A prosthetic foot stores energy in two forefoot springs, one above the other. This is the upper one. Datum: midway between the clamp bolts, on the spring's top face, which rises 20° rearwards there.

- Above: a metal adapter, flat to 21.5 mm ahead, then curving away at 100 mm radius. Its two collars, 12 mm wide and 2.8 mm long, reach down at 8.5 mm either side.
- Two 2.5 mm dowels, 9.5 mm behind, 8 mm either side, set its direction.
- Below: a flat spacer at the clamp.
- At the toe it is glued to two soft pads, 118 to 159 mm ahead horizontally. Their tops are 37.8 mm below datum at 125.5 mm ahead and 39.3 mm at 144.5 mm.
- It carries about 40 N m at the adapter's curve while the pads rise about 20 mm, for two million cycles.
- The left and right toe must move separately on cross slopes.
- The adapter's drain slot, about 4 mm wide, begins 8.4 mm behind on the centreline and must run on to the rear.
- Sea water.

Large travel at high stress, in sea water, points to a carbon fibre epoxy laminate, laid up, cured in a matched tool, then drilled and routed. It bears about 1,500 MPa in bending.

I make the spring 3.3 mm thick at the clamp. Over 44 mm of width, 40 N m on 44 × 3.3²/6 = 80 mm³ is about 500 MPa. Towards the toe the moment falls, so the thickness tapers to 2.4 mm. The plan narrows to about 41 mm in the free span and widens to about 50 mm over the pads to give the glue area.

A slit from the toe frees the two sides. It is 3.8 mm wide at the mouth, narrows to 2 mm, and ends in a 3.5 mm round relief 76 mm ahead of the bolts. The collar holes are 12.3 mm, which leaves alignment to the dowels in their 2.55 mm reamed holes. The collars are shorter than the spring is thick, so the clamp presses on the laminate. A notch in the tail continues the drain.

The model, in CadQuery:

```python
"""Upper spring, in the clamp's frame: origin at the datum, x rearwards up the 20° slope, z square to the clamped top face.

The foot's frame stands level: x from the big toe's tip to the heel, z up from the ball of the sole.
"""

import math

import cadquery as cq

LENGTH = 235
SLOPE = 20
CLAMP_X, CLAMP_Z = 204.5, 52.2
CLAMP = cq.Location((CLAMP_X, 0, CLAMP_Z), (0, 1, 0), -SLOPE)
FLOOR = cq.Location((0, 0, 0), (0, 1, 0), SLOPE) * cq.Location((-CLAMP_X, 0, -CLAMP_Z))  # the foot's frame, seen from the clamp
UPPER_T = 3.3
BOLT_SPAN = 17
COLLAR_HOLE = 12.3
BOLTS = [(0, -BOLT_SPAN / 2), (0, BOLT_SPAN / 2)]
DOWELS = [(9.5, -8), (9.5, 8)]  # they clock both leaves to the adapter, and stand behind the bolts, where the leaves carry no load
DOWEL_HOLE = 2.55
DOWEL_LEAD_IN = 0.3
TAIL_WIDEST, TAIL_BEND, TAIL_CORNER, TAIL_END = (-17, 22.1), (-2, 20.7), (14.2, 10.6), 15.5
TAIL_CORNER_R = 2
NOTCH_ROOT, NOTCH_R, NOTCH_FLARE = 10.5, 2.1, 14  # the drain between the bolts
SLIT_W, SLIT_MOUTH, SLIT_RELIEF = 2, 3.8, 3.5
SLIT_STEP, SLIT_STEP_L = 63, 4
UPPER_TOP = [(43, 16.3), (60, 15.3), (79, 17), (109, 22.5), (139, 30)]
UPPER_UNDER = [(43, 13.9), (60, 12.9), (79, 14.4), (109, 19.6), (139, 26.8)]
UPPER_FLAT = -36
LEAF_FLANK = [(-178, 19.8), (-155, 22.8), (-130, 25.2), (-117, 25), (-107, 22.9), (-97, 21.2), (-80, 20.4), (-55, 20.4)]
UPPER_TIP, UPPER_TIP_R = 44.5, 33
LEAF_CORNER_R = 4
LEAF_SLIT_END = -76
FAR = 60  # how far tool bodies reach past the piece


def on_clamp(x, z):
    """A point of the clamp's frame in the foot's."""
    return cq.Vector(*(CLAMP * cq.Location((x, 0, z))).toTuple()[0])


def face_line(span, flat, z):
    """One face of a spring from the side: a smooth free span and a straight run through the clamp."""
    points = [cq.Vector(x, 0, h) for x, h in span]
    root, end = on_clamp(flat, z), on_clamp(TAIL_END + 5, z)
    tangents = [cq.Edge.makeSpline(points).tangentAt(0), (end - root).normalized()]
    return cq.Edge.makeSpline([*points, root], tangents=tangents), cq.Edge.makeLine(root, end)


def between(under, top):
    """What lies between two faces, in the foot's frame."""
    front = cq.Edge.makeLine(under[0].startPoint(), top[0].startPoint())
    rear = cq.Edge.makeLine(under[1].endPoint(), top[1].endPoint())
    outline = cq.Wire.assembleEdges([*under, rear, top[1], top[0], front])
    return cq.Workplane("XZ").add(outline).toPending().extrude(FAR, both=True)


def tail_outline():
    """The clamp's outline, closed in front by the springs' leaf."""
    widest, bend, corner, *leaf = [cq.Vector(x, y, 0) for x, y in (TAIL_WIDEST, TAIL_BEND, TAIL_CORNER, *LEAF_FLANK[::-1])]
    side = cq.Edge.makeTangentArc(widest, cq.Vector(1, 0, 0), bend)
    rear = cq.Edge.makeTangentArc(bend, side.tangentAt(1), corner)
    flank = cq.Edge.makeSpline([widest, *leaf], tangents=[cq.Vector(-1, 0, 0), leaf[-1] - leaf[-2]])
    tip = leaf[-1]
    end = cq.Edge.makeThreePointArc(corner, cq.Vector(TAIL_END, 0, 0), cq.Vector(corner.x, -corner.y, 0))
    front = cq.Edge.makeLine(tip, cq.Vector(tip.x, -tip.y, 0))
    mirrored = [edge.mirror("XZ") for edge in (rear, side, flank)]
    return cq.Wire.assembleEdges([flank, side, rear, end, *mirrored, front])


# The spring's side view and round front edge, in the foot's frame
side = between(face_line(UPPER_UNDER, UPPER_FLAT, -UPPER_T), face_line(UPPER_TOP, UPPER_FLAT, 0))
toe = cq.Workplane("XY").center(UPPER_TIP + LENGTH / 2, 0).slot2D(LENGTH, 2 * UPPER_TIP_R).extrude(2 * FAR)
blade = cq.Workplane(obj=side.intersect(toe).val().moved(FLOOR))

# Where the slit narrows, in the clamp's frame
section = cq.Face.makePlane(2 * FAR, 2 * FAR, cq.Vector(SLIT_STEP, 0, 0), cq.Vector(1, 0, 0)).intersect(side.val())
step = (FLOOR * cq.Location((SLIT_STEP, 0, section.BoundingBox().zmin))).toTuple()[0][0]

spring = (
    cq.Workplane("XY")
    .add(tail_outline())
    .toPending()
    .extrude(FAR, both=True)
    .edges("|Z")
    .edges(">X")
    .fillet(TAIL_CORNER_R)
    .intersect(blade)
    .edges()
    .filter(lambda edge: abs(edge.tangentAt(0.5).z) > 0.8 and edge.Center().x < step)
    .fillet(LEAF_CORNER_R)
)

# A slit: wide at the toe, narrow behind the step, with a round relief at its end
wide, narrow = SLIT_MOUTH / 2, SLIT_W / 2
half = [(LEAF_FLANK[0][0] - 1, wide), (step, wide), (step + SLIT_STEP_L, narrow), (LEAF_SLIT_END, narrow)]
slit = (
    cq.Workplane("XY")
    .polyline([(x, -y) for x, y in half] + half[::-1])
    .close()
    .extrude(FAR, both=True)
    .moveTo(LEAF_SLIT_END, 0)
    .circle(SLIT_RELIEF / 2)
    .extrude(FAR, both=True)
)

# The drain notch in the tail
flare = math.radians(NOTCH_FLARE)
root_x, root_y = NOTCH_ROOT - NOTCH_R * math.sin(flare), NOTCH_R * math.cos(flare)
mouth_x, mouth_y = root_x + TAIL_END * math.cos(flare), root_y + TAIL_END * math.sin(flare)
notch = (
    cq.Workplane("XY")
    .moveTo(root_x, root_y)
    .threePointArc((NOTCH_ROOT - NOTCH_R, 0), (root_x, -root_y))
    .lineTo(mouth_x, -mouth_y)
    .lineTo(mouth_x, mouth_y)
    .close()
    .extrude(FAR, both=True)
)

spring = spring.cut(slit).cut(notch)

result = (
    cq.Workplane(obj=spring.val())
    .pushPoints(BOLTS)
    .hole(COLLAR_HOLE)
    .pushPoints(DOWELS)
    .cskHole(DOWEL_HOLE, DOWEL_HOLE + 2 * DOWEL_LEAD_IN, 90)
)
```
